- The top of a lamp that closes a glass jar: carries a solar panel above and a circuit board below.
- Datum: jar axis and glass rim; angles from the switch side.
- Seal: ring of 80 mm outside and 69.5 mm bore, its top 1.5 mm above the datum when squeezed.
- A screw ring presses down at 5.1 mm, with a flat lip outwards from 37 mm radius. It must not load the panel.
- Panel: 76 x 2 mm, with a 4.6 mm hole 33.5 mm out at 0°. A white target must show there, level with the panel's face. Silicone round the panel's edge and in its hole holds it and keeps rain out.
- Board: 69.2 mm across, top face 2.4 mm below the datum. Three 1.7 mm screws from below, 30 mm out at 65°, 180° and 295°, reach 3.6 mm above it.
- A 1.8 mm high switch lies on the board at 0°, 20 to 33 mm out. Two panel leads pass down within 26 mm of the axis.
- A cup, 70 mm inside, locates round it.
- Rain and sun. 200,000 a year.

White polycarbonate, injection moulded, gives the white target for nothing: it is a 4 mm peg of the casing that stands through the panel's hole with 0.3 mm round it.

The flange is 80 mm across and 1.2 mm thick. Its rebate is 77 mm wide and 2.4 mm deep, so the panel lies 0.4 mm under the rim. The screw ring therefore bears only on the 1.4 mm wide rim.

Below, a 69.7 mm spigot, 3.9 mm deep, centres seal and cup and ends on the board. Three 4 mm bosses end at the same level. Their 1.45 mm pilot holes are 4.2 mm deep, so a screw reaching 3.6 mm doesn't bottom.

A 53 mm opening lets the leads through. Everything draws along one axis, with 1° draft on the walls, so a two-plate mould parted under the flange is enough.

The model, in CadQuery:

```python
"""Casing. The lamp's white top, which carries panel and board. The underside of the flange is at z = 0."""

import math

import cadquery as cq

HEIGHT = 166  # to the top of the screw ring
NECK_R = 40
SHEET = 0.3
PANEL_D, PANEL_T, PANEL_SUNK = 76, 2, 0.4  # sunk under the casing's rim, so that the ring bears on the rim alone
DOT_X = 33.5
DOT_D = 4
WALL = 1.2
CUP_DEPTH = 11.3
DRAFT = 1
ROOT_R = 0.5
SPIGOT_R, OPENING_R, CORNER_R = 34.85, 26.5, 0.3
SEAL_T = 2
SEAL_SQUEEZE = 0.5
CELL_T = 5
CELL_GAP = 1
PAD_T = 0.5
BOARD_T = 1.2
BOSS_D = 4
PILOT_D = 1.45
PILOT_L = 4.2
SCREWS = [
    (30 * math.cos(math.radians(a)), 30 * math.sin(math.radians(a))) for a in (65, 180, 295)
]  # uneven, so that casing, board and cover fit one way only
PANEL_Z = HEIGHT - SHEET - PANEL_SUNK - PANEL_T
FLANGE_Z = PANEL_Z - WALL
RIM_Z = FLANGE_Z - SEAL_T + SEAL_SQUEEZE  # of both the jar and the cover
FLOOR_Z = RIM_Z - CUP_DEPTH + WALL
CELL_Z = FLOOR_Z + PAD_T
PARTS_Z = CELL_Z + CELL_T + CELL_GAP  # the board's parts face down, round the cell
BOARD_Z = PARTS_Z + BOARD_T

seat, top = BOARD_Z - FLANGE_Z, WALL + PANEL_T + PANEL_SUNK

# rebate for the panel
rebate = cq.Workplane(origin=(0, 0, WALL)).circle(PANEL_D / 2 + ROOT_R).extrude(top, taper=-DRAFT)
# the dot, in line with the reed switch
dot = cq.Workplane(origin=(0, 0, WALL)).moveTo(DOT_X, 0).circle(DOT_D / 2).extrude(PANEL_T, taper=DRAFT)
# spigot for seal and cover
spigot = (
    cq.Workplane()
    .circle(SPIGOT_R)
    .extrude(seat, taper=DRAFT)
    .cut(cq.Workplane().circle(SPIGOT_R - WALL).extrude(seat, taper=-DRAFT))
)
bosses = cq.Workplane().pushPoints(SCREWS).circle(BOSS_D / 2).extrude(seat, taper=DRAFT)
pilots = cq.Workplane(origin=(0, 0, seat)).pushPoints(SCREWS).circle(PILOT_D / 2).extrude(PILOT_L)
opening = cq.Workplane().circle(OPENING_R).extrude(top, both=True)

casing = (
    cq.Workplane()
    .circle(NECK_R)
    .extrude(top, taper=DRAFT)
    .cut(rebate)
    .union(dot)
    .union(spigot)
    .union(bosses)
    .cut(pilots)
)

# the roots of spigot, bosses, rebate and dot, and the ends of the pilot holes
roots = (0, WALL, seat + PILOT_L)
casing = (
    casing.edges("%CIRCLE")
    .filter(lambda e: e.radius() < NECK_R - 1 and any(abs(e.Center().z - z) < 0.01 for z in roots))
    .fillet(CORNER_R)
    .cut(opening)
)

result = casing
```
